- Arm behind a torch carriage; it tows the carriage's energy chain along a bridge.
- Datum: the rear face of the carriage's steel wall, at its lower edge. The arm's underside is level with that edge.
- The chain hangs under the arm. Its bracket is 70 mm wide, 60 mm long along the bridge and 3 mm thick, with two M5 x 8 screws 42 mm apart, in line with the arm.
- Two carriages use two lanes, centred 154 and 230 mm behind the wall. One design must serve both.
- A cable port in the wall begins 79 mm above the datum. The wall is 115 mm wide and 6 mm thick, and the arm's end is welded to it.
- Loads: 50 N down and 100 N along the bridge, reversing.
- 60 a year, in a dusty hall.

Two lanes and one design mean an arm long enough for the outer lane, with screw holes for both. The holes lie 133, 175, 209 and 251 mm from the wall, and the arm ends at 284.

A channel, open at the top, keeps it stiff both ways. It is 80 mm wide, so the 60 mm bracket seats fully, and 55 mm high, which leaves 24 mm under the cable port. The chain's 100 N at 230 mm bends it sideways with only about 1 MPa.

Strength would allow thinner sheet. The threads decide: the bracket's screws go straight into the floor, and 5 mm gives an M5 thread its full diameter of depth. The 8 mm screw then ends flush.

It is S235, laser-cut, folded with 5 mm inside radii, and tapped in a jig.

The model, in OpenSCAD:

```openscad
// Oxy tail. x runs along the bridge, y away from the wall and z up; the brief's datum is at y = 206, z = 13.5.

$fn = 96;
eps = 0.01;

GRIND = 0.5;  // what is ground off the guides' seats after welding
BEAM_BOTTOM = 25;
FLANGE_T = 15;
WEB_H = 400;
BEAM_TOP = BEAM_BOTTOM + FLANGE_T + WEB_H + FLANGE_T;
// a machined rail, welded from flats
CARRIER_FOOT = [100, 10];
CARRIER_WEB = [20, 50];
CARRIER_HEAD = [80, 20];
RAIL_SEAT = BEAM_TOP + CARRIER_FOOT[1] + CARRIER_WEB[1] + CARRIER_HEAD[1] - GRIND;
LEG_TOP = 565;
LEG_LOW = 530;
BRIDGE_H = 220;
BRIDGE_FOOT_T = 15;
BRIDGE_TOP = RAIL_SEAT + LEG_TOP + BRIDGE_FOOT_T + BRIDGE_H;
TRAY_T = 5;
TRAY_Z = RAIL_SEAT + LEG_LOW - BRIDGE_TOP;
TRAY_FLOOR = TRAY_Z + TRAY_T;
SEAT_T = 12 - GRIND;  // two flats are welded on the beam and then ground in one plane
SADDLE_Y = [-20, 200];
REAR_T = 6;
TAIL_Y = SADDLE_Y[1] + REAR_T;
OXY_TAIL = [80, 55, 490];
TAIL_T = 5;
OXY_CHAIN_W = 70;
OXY_CHAIN_H = 50;
OXY_CHAIN_R = 120;
CHAIN_PLAY = 1;
CHAIN_GUIDE = [1900, 4, 40];
LANE_W = OXY_CHAIN_W + 2 * CHAIN_PLAY + CHAIN_GUIDE[1];
LANES = [360, 360 + LANE_W];
OXY_TAIL_Z = TRAY_FLOOR + 2 * OXY_CHAIN_R + OXY_CHAIN_H - SEAT_T;

// A rectangle that stands on y = 0, with its two lower corners rounded.
module trough(w, h, r) {
    hull() {
        for (x = [r - w / 2, w / 2 - r])
            translate([x, r]) circle(r);
        translate([-w / 2, r]) square([w, h - r]);
    }
}

// The section of a sheet folded into a channel, with the radius t inside each bend.
module folded(w, h, t) {
    difference() {
        trough(w, h, 2 * t);
        translate([0, t]) trough(w - 2 * t, h, t);
    }
}

// The two screws of an energy chain's end bracket.
module chain_screws(y, d, depth) {
    half = OXY_CHAIN_W / 2 - 14;
    for (side = [-half, half])
        translate([0, y + side, -eps])
            cylinder(d = d, h = depth + 2 * eps);
}

module oxy_tail() {
    translate([0, 0, OXY_TAIL_Z])
        difference() {
            translate([0, OXY_TAIL[2], 0])
                rotate([90, 0, 0])
                    linear_extrude(height = OXY_TAIL[2] - TAIL_Y)
                        folded(OXY_TAIL[0], OXY_TAIL[1], TAIL_T);
            for (lane = LANES)
                chain_screws(lane, 5, TAIL_T);
        }
}

oxy_tail();
```
